Operators refill a spraying drone's tank many times a day, in wet gloves. Its filler needs a cap that opens by hand and does not leak when the drone tilts.

Heights are from the tank's face:

1. The neck has a 64 x 3 mm external thread from 7.5 to 19, where it ends flat.
2. Round its foot is a flange, 70 mm across and 2.5 mm thick.
3. A flat rubber ring seals on the neck's end: 63 mm outside, 52 mm inside, 2 mm thick. It should stay in the cap.
4. Hand torque is about 2 N m.
5. The face round the neck is 90 mm across; its edges are rounded by 5 mm, which leaves about 80 mm flat.
6. Agricultural chemicals and sunlight.

Yearly quantity: 200.

Polypropylene stands up to the sprays and is easily turned. Sunlight makes the plain grade brittle, so the bar must be black and UV-stabilised. At 200 a year, bar stock beats an injection mould that would have to unscrew itself from the thread.

The outside is 77 mm across and fluted, with a 2.5 mm rounded top edge. At that size 2 N m asks for about 52 N at the rim. A plain cap would be too smooth for wet gloves: at a friction of about 0.2 the fingers would have to press on it with some 260 N in all. So it has twelve flutes round the outside, 2 mm deep, milled with a 12 mm cutter from the top down to height 5; they leave 4 mm of wall. Their sides slope against the rim by up to 51°, about 26° on average. The same friction adds 11° to that, so the fingers press with 52 / tan 37°, or some 70 N in all. The lower edge stops 1 mm above the tank, and a 71 mm recess there covers the neck's flange, so spray does not run straight into the thread.

Inside, the thread stops 5 mm below the ceiling, which leaves the threading tool a relief. Above it a seat, 63.2 mm across and 1.4 mm deep, centres the rubber ring. With the ceiling at height 20.7 the 2 mm ring is squeezed by 0.3 mm, or 15 %. The top is 3.3 mm thick. The cap comes off after just over five turns.

The model, in CadQuery:

```python
"""Filler cap."""

import cadquery as cq

SEAL_T, SEAL_SQUEEZE, SEAL_SEAT_H, SEAL_PLAY, CAP_GAP = 2, 0.3, 1.4, 0.2, 1
FILLER = dict(cap_d=77, cap_h=24, edge=2.5, thread=64, pitch=3, bore=52, seal=63, hole=60, flange=70, flange_t=2.5, relief=5, neck_h=19)
FLUTES, FLUTE_D, FLUTE_DEPTH, FLUTE_FOOT = 12, 12, 2, 5  # a grip for wet gloves; the foot stays above the flange's recess


def cap_levels(n):
    """Where a cap's thread starts and ends, and its ceiling."""
    ceiling = n["neck_h"] + SEAL_T - SEAL_SQUEEZE
    return n["flange_t"] + 1, ceiling - n["relief"], ceiling


n = FILLER
bore = FILLER["thread"]

(start, end, ceiling), relief, skirt, seat = cap_levels(n), n["thread"] / 2 + 0.4, n["flange"] / 2 + 0.5, (n["seal"] + SEAL_PLAY) / 2
cap = (
    cq.Workplane("XZ")
    .moveTo(0, n["cap_h"])
    .lineTo(n["cap_d"] / 2 - n["edge"], n["cap_h"])
    .tangentArcPoint((n["cap_d"] / 2, n["cap_h"] - n["edge"]), relative=False)
    .lineTo(n["cap_d"] / 2, CAP_GAP)
    .lineTo(skirt, CAP_GAP)
    .lineTo(skirt, start)
    .lineTo(bore / 2, start)
    .lineTo(bore / 2, end)
    .lineTo(relief, end)
    .lineTo(relief, ceiling - SEAL_SEAT_H)
    .lineTo(seat, ceiling - SEAL_SEAT_H)
    .lineTo(seat, ceiling)
    .lineTo(0, ceiling)
    .close()
    .revolve(360, (0, 0), (0, 1))
)
flutes = (
    cq.Workplane("XY", origin=(0, 0, FLUTE_FOOT))
    .polarArray(n["cap_d"] / 2 + FLUTE_D / 2 - FLUTE_DEPTH, 0, 360, FLUTES)
    .circle(FLUTE_D / 2)
    .extrude(n["cap_h"])
)

result = cap.cut(flutes)
```
